A robot's side panel has a status light 53 mm wide, whose upper edge lies 12 mm above its centre, and water running down the panel should drip off in front of it instead of streaming over it. This part is a small brow directly above the light; the panel there is curved from top to bottom at 1,400 mm radius, with its widest line 29 mm below the light's centre, and people beneath must still see the light, so the brow may stand out 10 mm at most. It carries no load but stays in damp air and must not feed a fire, and the robots use 120 of them a year.

Something this small and unloaded does not deserve a mould or screws. It is printed in flame-retardant PA12, painted with the panel's colour and bonded on.

The hood is a solid wedge. Its lower edge starts 0.5 mm above the light and is 62 mm wide, about 9 mm more than the light. There it stands out about 4.6 mm, so that running water leaves the panel at a sharp edge. Toward the top, 11.5 mm higher, it thins to about 2 mm and narrows to 52 mm, which leaves only a low step where the water meets it. As it sits above the light, it hides none of it from below, and at under 5 mm it keeps within the 10 mm allowed.

The underside rises at 45 degrees from the front edge to the panel. A level one would be only about 4.5 mm deep, and a hanging drop is about as wide, so slow water could creep back to the panel and run over the light. The slope still leaves about 7 mm of height to bond.

It also sets the hood's width. Water that runs round the ends goes on down the panel from where they leave it, now almost 5 mm above the lower edge, and there the hood is already narrower. With a lower edge of 58 mm the ends would leave the panel 54 mm apart, only 0.5 mm outside the light on each side. With 62 mm they leave it 58 mm apart, 2.5 mm outside.

The back follows the panel's 1,400 mm curve with 0.1 mm left for glue. Over the 7 mm that are bonded the curve bows less than 0.01 mm, so what counts is the panel's lean, about 2 degrees here: an upright flat back would leave the joint 0.2 mm thicker at the top than at the bottom. In a print the right back costs nothing.

The part in build123d (millimetres):

```python
"""Light hood. A wedge, bonded on the side panel over the light.

The light's centre is at x = 0, z = LIGHT_Z: z counts up from the underside of the robot's belly, and y outward from its middle plane.
"""

import functools
import math
from build123d import *

BOND = 0.1
SHELL_TOP = 406
BARREL_Y, BARREL_Z, BARREL_R = 189, 195, 1400  # widest line of the side, and its radius
LOWER_LEAN, LOWER_EDGE = 0.34, [(0, 163.5), (90, 161), (220, 155.5), (430, 147)]  # band under the crease: x, y at z = 0
UPPER_LEAN, UPPER_EDGE = 0.31, [(0, 155.5), (90, 155), (220, 152), (430, 143)]  # band over the barrel: x, y at the top
END_X = 296
LIGHT_Z = 224
HOOD_OUTLINE, HOOD_OUT = [(-31, 12.5), (31, 12.5), (26, 24), (-26, 24)], 4  # brow over the status light


def facet(a, b, c, inside, wall=0):
    """The plane through three corners, looking away from the point inside, and set in by wall."""
    normal = (Vector(b) - Vector(a)).cross(Vector(c) - Vector(a)).normalized()
    if normal.dot(Vector(inside) - Vector(a)) > 0:
        normal = -normal
    return Plane(Vector(a) - normal * wall, z_dir=normal)


def outline(points, inset=0):
    with BuildSketch() as sketch:
        turning = sum(a[0] * b[1] - a[1] * b[0] for a, b in zip(points, points[1:] + points[:1]))
        Polygon(*(points if turning > 0 else points[::-1]), align=None)
        if inset:
            offset(amount=-inset, kind=Kind.INTERSECTION)
    return sketch.sketch


def shifted(points, dx, dy=0):
    return [(x + dx, y + dy) for x, y in points]


FAR = (0, 1, 0)


def leaning_band(edge, z, lean, wall):
    """A prism on the plan curve edge at height z, whose flank leans by lean a millimetre of height."""
    inset = wall * math.hypot(1, lean)
    curve = [(-x, y - inset) for x, y in edge[:0:-1]] + [(x, y - inset) for x, y in edge]
    with BuildPart() as band:
        with BuildSketch(Plane.XY.offset(z)):
            with BuildLine():
                Spline(*curve)
                Polyline(curve[-1], (curve[-1][0], -200), (curve[0][0], -200), curve[0])
            make_face()
        extrude(amount=500, dir=(0, lean, 1), both=True)
    return band.part


@functools.cache
def flank(wall=0, draft=0):
    """All that lies between the middle plane and the +y side of the shell, set in by wall. With draft it narrows from END_X on."""
    slope = math.tan(math.radians(draft))
    with BuildPart() as side:
        with BuildSketch(Plane.YZ.offset(-425)):
            with Locations(Location((BARREL_Y - BARREL_R + slope * (END_X + 425), BARREL_Z), 180)):
                Circle(BARREL_R - wall)
            with Locations((-10, -60)):
                Rectangle(BARREL_Y + 60, SHELL_TOP + 120, align=Align.MIN, mode=Mode.INTERSECT)
        extrude(amount=850, dir=(1, -slope, 0))
        split(bisect_by=Plane.XZ, keep=Keep.BOTTOM)
        add(leaning_band(LOWER_EDGE, 0, LOWER_LEAN, wall), mode=Mode.INTERSECT)
        add(leaning_band(UPPER_EDGE, SHELL_TOP, -UPPER_LEAN, wall), mode=Mode.INTERSECT)
    return side.part


low, high = LIGHT_Z + HOOD_OUTLINE[0][1], LIGHT_Z + HOOD_OUTLINE[-1][1]
with BuildPart() as hood:
    extrude(Plane.XZ.offset(5 - BARREL_Y) * outline(shifted(HOOD_OUTLINE, 0, LIGHT_Z)), amount=5 + HOOD_OUT, dir=FAR)
    split(bisect_by=facet((0, BARREL_Y + HOOD_OUT, low), (1, BARREL_Y + HOOD_OUT, low), (0, BARREL_Y + 1, high), inside=(0, 0, low)), keep=Keep.BOTTOM)
    # The underside rises at 45 degrees from the front edge, so that drops don't creep back to the panel
    split(bisect_by=facet((0, BARREL_Y + HOOD_OUT, low), (1, BARREL_Y + HOOD_OUT, low), (0, BARREL_Y, low + HOOD_OUT), inside=(0, BARREL_Y, high)), keep=Keep.BOTTOM)
    add(flank(-BOND), mode=Mode.SUBTRACT)

result = hood.part
```
